A heavy quadcopter lands on four of these; we need 8,000 a year. Heights are from the floor, on the leg's own axis.

The leg stands upright in a plastic socket with a 7.97 mm bore, open at 169.5 mm and ending at 189 mm in a floor with a 5 mm hole, where a landing must be taken by the end. It should be a light press that a service tool can undo. The socket's last 0.6 mm is narrower, at 7.47 mm.

A spring clip locks it: two pointed ends of 1.5 mm wire push in from opposite sides at 143.9 mm, and come to rest 2.8 mm apart.

In a bad landing one leg carries the whole 98 N, or its foot catches with 50 N sideways from any direction. Rough ground, wet grass, steady vibration; as light as possible.

Sideways bending decides. A pultruded carbon-epoxy tube has all its strength along its length, about 800 MPa. At 8 mm outside and 4 mm inside, 50 N gives 50 x 169.5 / 47.1 = 180 MPa at the socket's mouth.

The clip's cross hole is the weaker place. At 143.9 mm it leaves a nominal 240 MPa if the push is in line with the hole, and more at its edge, so this needs a test. The hole is 1.9 mm, countersunk to 2.4 mm, so the wire's points find it and reach through the 2 mm wall into the bore.

The tube is ground to 8 +0/-0.02 mm, which makes it 0.01 to 0.03 mm tight in the socket. It is sawn to 189 mm, so that its end meets the socket's floor. A 0.9 mm chamfer at the top starts the press and clears the narrower last part. Under 98 N it is far from buckling, which takes about 1,600 N.

CAD program (FreeCAD, mm):

```python
"""Leg."""

import math
import FreeCAD as App
import Part
from FreeCAD import Vector

AXIS_Z = 187  # the arm tubes over the floor
LEG_D = 8
LEG_WALL, LEG_LEAD = 2, 0.9
SOCKET_FLOOR = 2
LEG_L = AXIS_Z + SOCKET_FLOOR
CLIP_L = 37
CLIP_LEAN = 23
CLIP_HOLE, CLIP_SINK = 1.9, 2.4
CLIP_Z = -9
CLIP_HOLE_Z = AXIS_Z + CLIP_Z - CLIP_L * math.cos(math.radians(CLIP_LEAN))

leg = Part.makeCylinder(LEG_D / 2, LEG_L).cut(Part.makeCylinder(LEG_D / 2 - LEG_WALL, LEG_L))
rim = [
    e for e in leg.Edges
    if e.CenterOfMass.z > LEG_L - 0.01 and e.Curve.Radius > LEG_D / 2 - 0.01
]
leg = leg.makeChamfer(LEG_LEAD, rim)

for side in (1, -1):
    start = Vector(0, side * LEG_D / 2, CLIP_HOLE_Z)
    inward = Vector(0, -side, 0)
    hole = Part.makeCylinder(CLIP_HOLE / 2, LEG_D / 2, start, inward)
    sink = Part.makeCone(CLIP_SINK / 2, 0, CLIP_SINK / 2, start, inward)
    leg = leg.cut(hole.fuse(sink))

result = leg
Part.show(result)
```
